- Holds the main power switch at the right side of a climbing robot, where a hand finds it quickly.
- Datum: the upper of two M3 screws on a crossbar's flat outer face. The second screw is 11.5 mm below it. Both also hold a clamp behind the bar, so both heads must bear evenly.
- A 3 mm thick plate lies 6 mm in front of that face. Its edge is 10.5 mm to the right of the screws.
- The switch has an M6 threaded bush. Its body is 13 x 12 mm and 10 mm deep, with 4 mm solder tags, and must sit in front of the plate with room for wires. Its lever points to the right.
- A clumsy hand may push 50 N on the switch, along its bush.
- Outdoors, dry. One per robot, 50 robots a year.

The switch has to get from behind the plate to in front of it, so the tab is an L: a foot on the crossbar and a flange that passes the plate's edge with 0.5 mm to spare. It is laser cut from 2 mm aluminium 5052 and bent once.

The foot reaches down under both screw heads. Under one head only, the second screw would sit 2 mm lower and the foot could turn.

The 6.2 mm hole for the bush lies 27.5 mm in front of the crossbar, which keeps the switch's body about 12 mm clear of the plate.

The flange is 14 mm wide. A 50 N push bends it most near the foot: 50 × 25.5 / 9.3 = 137 MPa, below the yield of about 190 MPa. A 1 mm sheet would see four times that and fold.

The free corners have a 5 mm radius. Two further 3.4 mm holes lie between bush and bend, and are drilled after bending.

The model, in FreeCAD:

```python
"""Toggle tab. The datum, the upper screw on the crossbar's outer face, lies at x = 33.5, y = 9, z = 0; x runs to the right, y from the plate back to the crossbar, z up."""

import math

import FreeCAD as App
import Part
from FreeCAD import Vector

BAR_W = 19.05
SHEET, SHEET_R = 2, 2
M3_CLEAR = 3.4
PLATE_T = 3
STANDOFF = 6
ARM_Y = PLATE_T + STANDOFF
CLAMP_BOLT_X = 33.5
CLAMP_BOLT_PITCH = 11.5
TOGGLE_TAB_X, TOGGLE_TAB_W, TOGGLE_Y, TOGGLE_NOSE, TOGGLE_HOLE = 44.5, 14, -18.5, 11.5, 6.2
TOGGLE_TAB_HOLES, TOGGLE_FOOT = [(0.5, 1.5), (-5, -2)], 10
TOGGLE_TAB_LINE = [(CLAMP_BOLT_X - TOGGLE_FOOT / 2, ARM_Y - SHEET / 2), (TOGGLE_TAB_X + SHEET / 2, ARM_Y - SHEET / 2), (TOGGLE_TAB_X + SHEET / 2, TOGGLE_Y - TOGGLE_NOSE)]


def bent_section(middle, thick, radius):
    """The section of a strip that is bent along its middle line."""
    start, corner, end = [Vector(x, y, 0) for x, y in middle]
    half = thick / 2
    centre = corner - Vector(half + radius, half + radius, 0)
    diagonal = Vector(math.sqrt(0.5), math.sqrt(0.5), 0)
    across_x, across_y = Vector(half, 0, 0), Vector(0, half, 0)
    outer, inner = radius + thick, radius

    p1 = start + across_y
    p2 = centre + Vector(0, outer, 0)
    p3 = centre + Vector(outer, 0, 0)
    p4 = end + across_x
    p5 = end - across_x
    p6 = centre + Vector(inner, 0, 0)
    p7 = centre + Vector(0, inner, 0)
    p8 = start - across_y
    curves = [
        Part.LineSegment(p1, p2),
        Part.Arc(p2, centre + diagonal * outer, p3),
        Part.LineSegment(p3, p4),
        Part.LineSegment(p4, p5),
        Part.LineSegment(p5, p6),
        Part.Arc(p6, centre + diagonal * inner, p7),
        Part.LineSegment(p7, p8),
        Part.LineSegment(p8, p1),
    ]
    return Part.Face(Part.Wire([c.toShape() for c in curves]))


section = bent_section(TOGGLE_TAB_LINE, SHEET, SHEET_R)
section.translate(Vector(0, 0, -TOGGLE_TAB_W / 2))
tab = section.extrude(Vector(0, 0, TOGGLE_TAB_W))

nose_corners = [
    e for e in tab.Edges
    if abs(e.CenterOfMass.y - (TOGGLE_Y - TOGGLE_NOSE)) < 1e-3
    and abs(abs(e.CenterOfMass.z) - TOGGLE_TAB_W / 2) < 1e-3
]
tab = tab.makeFillet(5, nose_corners)

# the foot lies under both screws of a tube clamp
foot_h = BAR_W / 2 + CLAMP_BOLT_PITCH / 2
foot = Part.makeBox(TOGGLE_FOOT, SHEET, foot_h, Vector(CLAMP_BOLT_X - TOGGLE_FOOT / 2, ARM_Y - SHEET, -foot_h))
tab = tab.fuse(foot).removeSplitter()

holes = [
    Part.makeCylinder(M3_CLEAR / 2, SHEET + 2, Vector(CLAMP_BOLT_X, ARM_Y - SHEET - 1, z), Vector(0, 1, 0))
    for z in (0, -CLAMP_BOLT_PITCH)
]
# M6 x 0.75 bush
holes.append(Part.makeCylinder(TOGGLE_HOLE / 2, SHEET + 2, Vector(TOGGLE_TAB_X - 1, TOGGLE_Y, 0), Vector(1, 0, 0)))
holes += [
    Part.makeCylinder(M3_CLEAR / 2, SHEET + 2, Vector(TOGGLE_TAB_X - 1, y, z), Vector(1, 0, 0))
    for y, z in TOGGLE_TAB_HOLES
]

result = tab.cut(holes)
Part.show(result)
```
